A driverless towing vehicle is pulled back by its cart above floor level, which lightens its nose. This part is dead weight, fixed low in the nose. Heights count from the top of the front base plate, distances forward from the vehicle's mid-length and sideways from its centre line.

- At least 9 kg, with its centre of gravity at least 310 mm forward.
- It rests on the base plate, which is 25 mm steel and reaches 284 mm to either side.
- Two casters swivel in round openings of 142 mm, centred 415 mm forward and 190 mm to either side. Nothing may overhang them.
- A cross wall ends 264 mm forward. Beyond 470 mm the base must stay free for screws and a lead.
- The floor of the bay above is 32 mm up.
- It may never work loose; dry indoor use.
- 120 a year.

The room is flat and awkwardly shaped, so I want dense material in a free outline: S235 plate, 25 mm thick, laser-cut and welded to the base. That leaves 7 mm under the bay's floor.

The outline is a cross. Its body is 228 mm wide and runs between the caster openings, from 272 to 440 mm forward, with 5 mm to each opening. Its wings are 540 mm wide and fill the strip behind the openings, from 298 to 340 mm, ending 4 mm short of them. The base still shows 14 mm outside each wing, enough for a weld.

The area is about 51,400 mm², so the mass is 51,400 × 25 × 7.85e-6 = 10.1 kg, with its centre 347 mm forward. The eight outer corners have a radius of 6, and the four inner ones are sharp. Nothing needs machining.

The model, in FreeCAD:

```python
"""Nose weight. It lies on the front base, between and behind the casters' openings.
Origin: the vehicle's mid-length and centre line, on top of the base plate; forward is -y."""

import FreeCAD as App
import Part
from FreeCAD import Vector

PLATE_T = 25
NOSE_WEIGHT_W, NOSE_WEIGHT_YS, NOSE_WING_W, NOSE_WING_YS = 228, (272, 440), 540, (298, 340)


def span(u0, u1, v0, v1, r):
    box = Part.makeBox(u1 - u0, v1 - v0, PLATE_T, Vector(u0, v0, 0))
    return box.makeFillet(r, [e for e in box.Edges if e.BoundBox.ZLength > PLATE_T / 2])


weight, wing = [
    span(-width / 2, width / 2, -y1, -y0, 6)
    for width, (y0, y1) in ((NOSE_WEIGHT_W, NOSE_WEIGHT_YS), (NOSE_WING_W, NOSE_WING_YS))
]

result = weight.fuse(wing).removeSplitter()
Part.show(result)
```
